- One of two opposed buttons that latch a lid to a jug's handle. y=0: lid's mid-plane; z=0: handle's top; x=0: button's middle.
- Lid flank: y=24 at z=3.5, leaning in 2°; window 28.5 wide, up to z=27.
- Lid floor: top z=3.5, notch 28.4 wide ending at y=11, which stops the push.
- Outward stops: y=16.2, at x=±15.1.
- Guide slot in the lid: 3 wide, x=8, y=-5, z=19.7 to 26.7.
- Handle: opening 24 wide, edge at y=16.7, underside z=-2.5. The hook must catch there and ride in by itself as the lid is pushed on.
- Spring to the other button: 6.2 outside, 4.8 inside, z=19.2, bearing at y=21.2; 5.4 to 9.2 N.
- Pull: about 50 N downward.
- 300,000 a year, two per product.

It slides on plastic every day without grease, so I mould it in acetal.

The face follows the lid's leaning flank and sits flush with it. Ears 2 mm thick meet the outward stops, and the back meets the floor's notch after 3 mm of travel.

The hook is 22 mm wide and 2.5 mm thick. It reaches 2 mm under the handle's edge, so full travel frees it with 1 mm to spare. Its lower face slopes about 29° from vertical, and the handle pushes it aside as the lid goes on. The 50 N pull stresses it to only about 6 MPa.

A thumb may press high or to one side, so an arm runs 21 mm back into the guide slot and keeps the button square. Runners slide on the lid's floor. A 3.8 mm peg inside the hollow face keeps the long spring from buckling.

The model, in FreeCAD:

```python
"""Latch button. The handle's top, z=0 in the brief, is at z=234.8 here; x and y are the brief's."""

from math import radians, tan
import FreeCAD as App
import Part
from FreeCAD import Vector

DRAFT = 0.55  # ribs and bosses
HALF_W = 24
COVER_Z = 238.3
TAIL_DRAFT = 2
BUTTON_W = 28
BUTTON_Z = 235.3
BUTTON_TOP = 261.5
BUTTON_BACK = 14
BUTTON_SEAT = 21.2
HOOK_W, HOOK_T, HOOK_CATCH, HOOK_Z, HOOK_TIP_Z, EAR_T, RUNNER_L = 22, 2.5, 2.2, 232.1, 226.5, 2, 4.5  # 0.2 of slack under the handle's top
ARM_X = 8
ARM_L = 21
ARM_H = 7
ARM_T = 2.6
SPRING_Z = 254


def tail_y(z):
    return HALF_W - (z - COVER_Z) * tan(radians(TAIL_DRAFT))


def peg(z, d, tip, root, draft=0):
    """A round along y at height z, d across at its tip and widening by the draft toward its root."""
    root_r = d / 2 + abs(root - tip) * tan(radians(draft))
    return Part.makeCone(d / 2, root_r, root - tip, Vector(0, tip, z), Vector(0, 1, 0))


def rib(x, z, length, width, tip, root, draft=DRAFT):
    """A plate along y at (x, z), length x width at its tip and widening by the draft toward its root."""
    grow = 2 * abs(root - tip) * tan(radians(draft))
    wires = []
    for y, l, w in ((tip, length, width), (root, length + grow, width + grow)):
        corners = [
            Vector(x - l / 2, y, z - w / 2),
            Vector(x + l / 2, y, z - w / 2),
            Vector(x + l / 2, y, z + w / 2),
            Vector(x - l / 2, y, z + w / 2),
        ]
        wires.append(Part.makePolygon(corners + corners[:1]))
    return Part.makeLoft(wires, True, True)


def profile(points, half_width):
    """A closed outline of (y, z) points, extruded half_width to each side of x=0."""
    corners = [Vector(-half_width, y, z) for y, z in points]
    return Part.Face(Part.makePolygon(corners + corners[:1])).extrude(Vector(2 * half_width, 0, 0))


middle, high, hook = (BUTTON_Z + BUTTON_TOP) / 2, BUTTON_TOP - BUTTON_Z, BUTTON_BACK + HOOK_T

beyond_tail = profile([(tail_y(230), 230), (30, 230), (30, 270), (tail_y(270), 270)], 20)
button = rib(0, middle, BUTTON_W - 0.2, high - 0.2, HALF_W + 0.5, BUTTON_BACK, 0.55).cut(beyond_tail)
front = max(button.Faces, key=lambda face: face.CenterOfMass.y)
button = button.makeChamfer(0.4, front.Edges)

ears = Part.makeBox(
    BUTTON_W + 5.6,
    EAR_T,
    BUTTON_TOP - 0.5 - (COVER_Z + 0.1),
    Vector(-(BUTTON_W + 5.6) / 2, BUTTON_BACK, COVER_Z + 0.1),
)
catch = profile(
    [
        (BUTTON_BACK, BUTTON_Z + 1),
        (BUTTON_BACK, HOOK_TIP_Z),
        (hook - 0.5, HOOK_TIP_Z),
        (hook + HOOK_CATCH, HOOK_Z - 0.8),
        (hook + HOOK_CATCH, HOOK_Z),
        (hook, HOOK_Z),
        (hook, BUTTON_Z + 1),
    ],
    HOOK_W / 2,
)
button = button.fuse(ears).fuse(catch)
button = button.cut(rib(0, middle, BUTTON_W - 4.2, high - 4.2, BUTTON_SEAT, BUTTON_BACK, 1))

for side in (-1, 1):  # runners on the lid's floor
    button = button.fuse(
        rib(side * (BUTTON_W / 2 + 1.5), COVER_Z + 1.15, 2.2, 1.9, BUTTON_BACK - RUNNER_L, BUTTON_BACK)
    )

# a long arm keeps it from tipping and skewing
arm_z = BUTTON_TOP - 0.3 - ARM_H / 2
button = button.fuse(rib(ARM_X, arm_z, ARM_T, ARM_H, BUTTON_BACK - ARM_L, BUTTON_BACK))
button = button.fuse(rib(ARM_X, arm_z - 0.8, ARM_T + 0.4, ARM_H - 1.2, BUTTON_BACK, BUTTON_SEAT))

button = button.fuse(peg(SPRING_Z, 3.8, 7, BUTTON_SEAT, DRAFT))  # guides the spring

result = button.removeSplitter()
Part.show(result)
```
